Surveyors focus their telescope by turning a ring round the eyepiece, often with wet gloves and in frost down to −20 °C. The ring itself is smooth anodised aluminium, and we want a cover on it that fingers can hold.

The ring's cylindrical land is 46 mm in diameter and 17.4 mm long. Its front end lies 0.5 mm behind the flat rear wall of the telescope, which stands still, so the cover must not rub there. At the other end is the eyepiece's fixed flange, 30 mm across, beginning level with the land's end.

Only finger force acts on it, but for six and a half turns from one end of the focus to the other. The cover stays on for the product's life, in sun and rain. 1,000 a year.

Grip in wet and frost asks for rubber with ribs. EPDM stays soft at −20 °C and stands up to sun and rain. It is pressed from a weighed charge in a shut mould, a simple tool that suits 1,000 a year.

The sleeve has a 46 mm bore to match the land, where it is bonded. It is 16 mm long on a land of 17.4 mm. Set 0.7 mm back from the land's front end, it clears the telescope's wall by 1.2 mm, and it ends just short of the eyepiece's flange.

The outside is 54 mm at the telescope's end, so the wall there is 4 mm thick, and 3 mm under the grooves; toward the eyepiece the taper thins both by 0.2 mm, to 3.8 and 2.8 mm. Forty upright ribs, 1 mm deep, stand 4.2 mm apart, wide enough for a glove to feel. They run along the axis, across the direction of turning, and narrow by 0.7 degrees, so the sleeve leaves the mould in a straight pull.

The model, in build123d:

```python
"""Focus grip. z = 0 is its wide front end, 0.7 mm behind the front end of the ring's land; z runs toward the eyepiece."""

import math
from build123d import *

UP = (0, 0, 1)
DOWN = (0, 0, -1)
RIGHT = (1, 0, 0)
FOCUS_RING_D = 46
FOCUS_GRIP_D = 54


def polar(r, angle):
    return r * math.cos(math.radians(angle)), r * math.sin(math.radians(angle))


def posts(plane, spots, d, height, draft=0, mode=Mode.ADD):
    """Round bosses or pins that rise from a plane, narrowing by their draft."""
    tip = d / 2 - height * math.tan(math.radians(draft))
    shape = Solid.make_cone(d / 2, tip, height) if draft else Solid.make_cylinder(d / 2, height)
    add([plane * Pos(*p) * shape for p in spots], mode=mode)


def level(z, flip=False):
    """A plane at height z that keeps x and y; flipped, what rises from it goes down (and y is mirrored)."""
    return Plane((0, 0, z), x_dir=RIGHT, z_dir=DOWN if flip else UP)


def ribbed(d, height, ribs, depth, draft=0.7):
    """A grip with upright ribs, drafted upward from z = 0."""
    with BuildPart() as grip:
        for z in (0, height):
            r = d / 2 - z * math.tan(math.radians(draft))
            with BuildSketch(level(z)):
                Polygon(*[polar(r - low * depth, (k + part) * 360 / ribs) for k in range(ribs) for part, low in ((0, 0), (0.5, 0), (0.75, 1))], align=None)
        loft(ruled=True)
    return grip.part


GRIP_L = 16

with BuildPart() as grip:
    add(ribbed(FOCUS_GRIP_D, GRIP_L, 40, 1))
    posts(level(0), [(0, 0)], FOCUS_RING_D, GRIP_L, mode=Mode.SUBTRACT)

result = grip.part
```
